A rover's solar array is a disc of six hinged panels that fold on one another. Each panel is a sandwich, and this part is its skeleton: it keeps two thin bonded skins apart and holds every screw. Rigid foam, bonded to both skins, fills whatever it leaves open. One design serves all six places in both discs.

Measured from the disc's centre:
- each panel fills 60°, with 2 mm between neighbours, a rim within 700 mm and an open eye of at least 60 mm radius for wires;
- M5 screws from a support below, which reach 7.5 mm into the skeleton, on the panel's middle line, at 121, 266 and 411 mm;
- hinges on both edges at 150, 400 and 630 mm, each held by two M3 screws 36 mm apart, 8 mm from the fold line;
- an M3 × 6 eye screw in the rim, 10 mm from either fold line.

The array's drive has little to spare, so the skeleton may weigh 1.0 kg at most. It lives outdoors. Yearly need: 24.

A solid 10 mm plate of this outline would weigh about 6.8 kg, so most of it has to go. The skins carry the bending; the frame only needs metal along the edges and where screws land. I cut two windows and leave 11 mm ribs all round and a 15 mm spine down the middle, about 0.85 kg in all.

The 10 mm thickness takes the full 7.5 mm that the M5 screws reach, one and a half diameters of thread, and lets the 3 mm eye holes enter the rim's edge, 8 mm deep. The outline runs from 65 to 696 mm radius. Window corners have 6 mm radii.

The outline and windows are laser-cut from 6061-T6 sheet in one pass. The holes are then drilled and tapped in a jig: at 2.5 and 4.2 mm they are too small to laser through 10 mm, and the rim's lie in the edge. There are three M5 holes on the spine, twelve M3 for hinges and two M3 in the rim. Every frame has all of them, though no place uses them all, so that one drawing and one jig cover the 24 a year.

The model, in FreeCAD:

```python
"""Sector frame."""

import math

import FreeCAD as App
import Part
from FreeCAD import Vector

ARRAY_R = 696
ARRAY_X = 716
ARRAY_EYE = 65
SECTORS = 6
SECTOR_GAP = 2
FRAME_T = 10
RIB_W = 11
HINGE_AT = (150, 400, 630)
LEAF_SCREWS = [(x, 8) for x in (-18, 18)]
ROOT_X = 75
SPAR_W = 15
SPAR_SCREWS = (230, 375, 520)
RIM_EYE_OFF = 10
UP = Vector(0, 0, 1)


def sin(degrees):
    return math.sin(math.radians(degrees))


def cos(degrees):
    return math.cos(math.radians(degrees))


def holes(d, starts, along, depth):
    """Cutters for holes of one size and depth."""
    return [Part.makeCylinder(d / 2, depth, start, along) for start in starts]


def level(points, z):
    return [Vector(x, y, z) for x, y in points]


HALF_SECTOR = 180 / SECTORS
EDGE_HOLES = [((r + u) * cos(HALF_SECTOR) + v * sin(HALF_SECTOR), side * ((r + u) * sin(HALF_SECTOR) - v * cos(HALF_SECTOR))) for side in (-1, 1) for r in HINGE_AT for u, v in LEAF_SCREWS]


def sector(inset):
    """A sector's outline, drawn in by `inset`."""
    def corner(r, side):
        angle = HALF_SECTOR - math.degrees(math.asin((SECTOR_GAP / 2 + inset) / r))
        return Vector(r * cos(angle), side * r * sin(angle), 0)

    outer = ARRAY_R - inset
    inner = ARRAY_EYE + inset
    return Part.Face(Part.Wire([
        Part.LineSegment(corner(inner, -1), corner(outer, -1)).toShape(),
        Part.Arc(corner(outer, -1), Vector(outer, 0, 0), corner(outer, 1)).toShape(),
        Part.LineSegment(corner(outer, 1), corner(inner, 1)).toShape(),
        Part.Arc(corner(inner, 1), Vector(inner, 0, 0), corner(inner, -1)).toShape(),
    ]))


SPAR_HOLES = [(ARRAY_X - ROOT_X - x, 0) for x in SPAR_SCREWS]


def rim_eye(side):
    """The direction of an eye on a sector's rim, beside its edge toward +y (`side` 1) or -y (`side` -1)."""
    angle = side * (HALF_SECTOR - math.degrees(RIM_EYE_OFF / ARRAY_R))
    return Vector(cos(angle), sin(angle), 0)


def sector_windows():
    """The two openings of a sector's frame."""
    spar = Part.makeBox(ARRAY_R, SPAR_W, FRAME_T, Vector(0, -SPAR_W / 2, 0))
    openings = sector(RIB_W).extrude(UP * FRAME_T).cut(spar)
    windows = []
    for opening in openings.Solids:
        corners = [e for e in opening.Edges if e.BoundBox.ZLength > FRAME_T / 2]
        windows.append(opening.makeFillet(6, corners))
    return windows


def make_sector_frame():
    lattice = sector(0).extrude(UP * FRAME_T)
    cutters = sector_windows()
    cutters += holes(5, level(SPAR_HOLES, 0), UP, FRAME_T)
    cutters += holes(3, level(EDGE_HOLES, 0), UP, FRAME_T)
    for side in (-1, 1):
        out = rim_eye(side)
        # 8 deep, started 1 outside the rim
        start = out * (ARRAY_R + 1) + UP * (FRAME_T / 2)
        cutters += holes(3, [start], out * -1, 8 + 1)
    return lattice.cut(cutters)


result = make_sector_frame()
Part.show(result)
```
